- Floor of a gas fire's chamber, hung between the case walls (289 either side of centre).
- Datum: centre, brick face (depth), floor's top. Right is plus.
- Case wall joints: 8 below the top, depths 39 and 177.
- The chamber's sides (±231) and back (depth 186) join it gas-tight.
- Two burners, 380 long, fill depths 14 to 112. To come out they shift 8 right, then lift; their feed tubes' ends are then at -210. Their tabs fix at +207, depths 28 and 98.
- The burner drawer below slides out forwards with a pilot 13 above the floor. Its front sheet fixes at ±275, 9 high, against a face at depth 8.
- Logs have pockets 32 deep at -130 (48 wide) and +70 (28 wide), depth 119.
- Fan air rises through 304 x 31, depths 189 to 220; the air jacket's foot ends at depth 240.
- Switch leads: 10 mm grommet at -268, depth 190.
- Flame above. 3,000 a year.

Burners that lift out and a pilot that slides out forwards both need one opening, so the bay is open at the front. It runs from -214 to +199 mm and back to 120 mm. The shifted burner's right end comes to +198, and its tube's end to -210, so both pass.

The sheet is 1 mm DC01, hot-dip aluminised against the heat, laser cut and folded, then painted with the welded chamber.

Metal from the bay's opening is not all scrap: two pegs fold up at its back edge, 30 mm high, 40 and 20 mm wide. Being unequal, they seat the logs one way only.

Two ears, 20 wide and 17 mm high, fold up at the front corners for the drawer's screws. Side flanges turn 15 mm down for the rivets. Clinch nuts sit in the ears and under the burner tabs, so those screws need no hand behind them.

The model, in OpenSCAD:

```openscad
// Chamber floor. The burners' bay is open to the front, so that the burner box slides out with its pilot.

$fn = 96;

T = 1;
BEND_R = 1;
FLANGE = 15;
SET = T + BEND_R;  // from an outside corner to the flat
RIVET_HOLE = 3.3;
CLINCH_HOLE = 5.4;
CASE_X = 291;
INNER_X = CASE_X - 2 * T;
DECK_RIVET_Y = [39, 177];
GROMMET_HOLE = 10;
CHAMBER_FRONT = 8;
FRAME_X = 262;
DECK_BACK = 240;
BAY_X = [-214, 199];
BAY_Y = 120;
EAR_X = 275;
EAR = [20, 17];
EAR_SCREW_Z = 9;
LOG_PEGS = [[-130, 40], [70, 20]];  // x and width: unequal, so that the logs seat one way only
LOG_PEG_H = 30;
BURNER_Y = [34, 92];
BURNER_SCREW_X = 207;
TAB_Y = [-6, 6];
FAN_X = 153;
AIR_SLOT_Y = [189, 220];
SIGNS = [-1, 1];

HARNESS_AT = [-268, 190];  // grommet in the chamber floor
DECK_RIVETS = [for (y = DECK_RIVET_Y) [y, -FLANGE / 2 - 0.5]];
BOX_SCREWS = [for (s = SIGNS) [s * EAR_X, EAR_SCREW_Z]];
BURNER_SCREWS = [for (i = [0, 1]) [BURNER_SCREW_X, BURNER_Y[i] + TAB_Y[i]]];

eps = 0.01;

// Points of a quarter bend about c, from angle a to angle b
function bend(c, r, a, b) =
    let (n = $fn / 4)
    [for (i = [0:n]) let (t = a + (b - a) * i / n) c + r * [cos(t), sin(t)]];

// A box between two values on each axis.
module slab(xs, ys, zs) {
    translate([xs[0], ys[0], zs[0]])
        cube([xs[1] - xs[0], ys[1] - ys[0], zs[1] - zs[0]]);
}

// A folded tab that rises from the floor, with its back face at y.
module upstand(x, wide, y, high) {
    centre = [y + BEND_R, BEND_R];
    translate([x - wide / 2, 0, 0])
        rotate([90, 0, 90])
            linear_extrude(wide)
                polygon(concat(
                    [[y + FLANGE, 0]],
                    bend(centre, BEND_R, 270, 180),
                    [[y, high], [y - T, high]],
                    bend(centre, SET, 180, 270),
                    [[y + FLANGE, -T]]
                ));
}

// Folded sheet with a flange down each side
module folded_sheet() {
    right = [INNER_X - SET, -SET];
    left = [SET - INNER_X, -SET];
    translate([0, DECK_BACK, 0])
        rotate([90, 0, 0])
            linear_extrude(DECK_BACK - CHAMBER_FRONT - SET)
                polygon(concat(
                    [[INNER_X, -FLANGE]],
                    bend(right, SET, 0, 90),
                    bend(left, SET, 90, 180),
                    [[-INNER_X, -FLANGE], [T - INNER_X, -FLANGE]],
                    bend(left, BEND_R, 180, 90),
                    bend(right, BEND_R, 90, 0),
                    [[INNER_X - T, -FLANGE]]
                ));
}

module floor_sheet() {
    through = [-T - eps, eps];
    difference() {
        union() {
            folded_sheet();
            slab([-FRAME_X, FRAME_X], [CHAMBER_FRONT, DECK_BACK], [-T, 0]);
        }
        slab(BAY_X, [0, BAY_Y], through);
        slab([T - FAN_X, FAN_X - T], AIR_SLOT_Y, through);  // room air rises through it
    }
}

difference() {
    union() {
        floor_sheet();
        for (s = SIGNS)
            upstand(s * EAR_X, EAR[0], CHAMBER_FRONT + T, EAR[1]);
        for (peg = LOG_PEGS)
            upstand(peg[0], peg[1], BAY_Y - BEND_R, LOG_PEG_H);
    }

    // Rivet holes in both side flanges
    for (p = DECK_RIVETS)
        translate([0, p[0], p[1]])
            rotate([0, 90, 0])
                cylinder(d = RIVET_HOLE, h = 2 * CASE_X, center = true);

    // Clinch nuts for the burners and, in the ears, for the burner box
    for (p = BURNER_SCREWS)
        translate(p)
            cylinder(d = CLINCH_HOLE, h = 2 * SET, center = true);
    for (p = BOX_SCREWS)
        translate([p[0], 0, p[1]])
            rotate([-90, 0, 0])
                cylinder(d = CLINCH_HOLE, h = CHAMBER_FRONT + SET);

    translate(HARNESS_AT)
        cylinder(d = GROMMET_HOLE, h = 2 * SET, center = true);
}
```
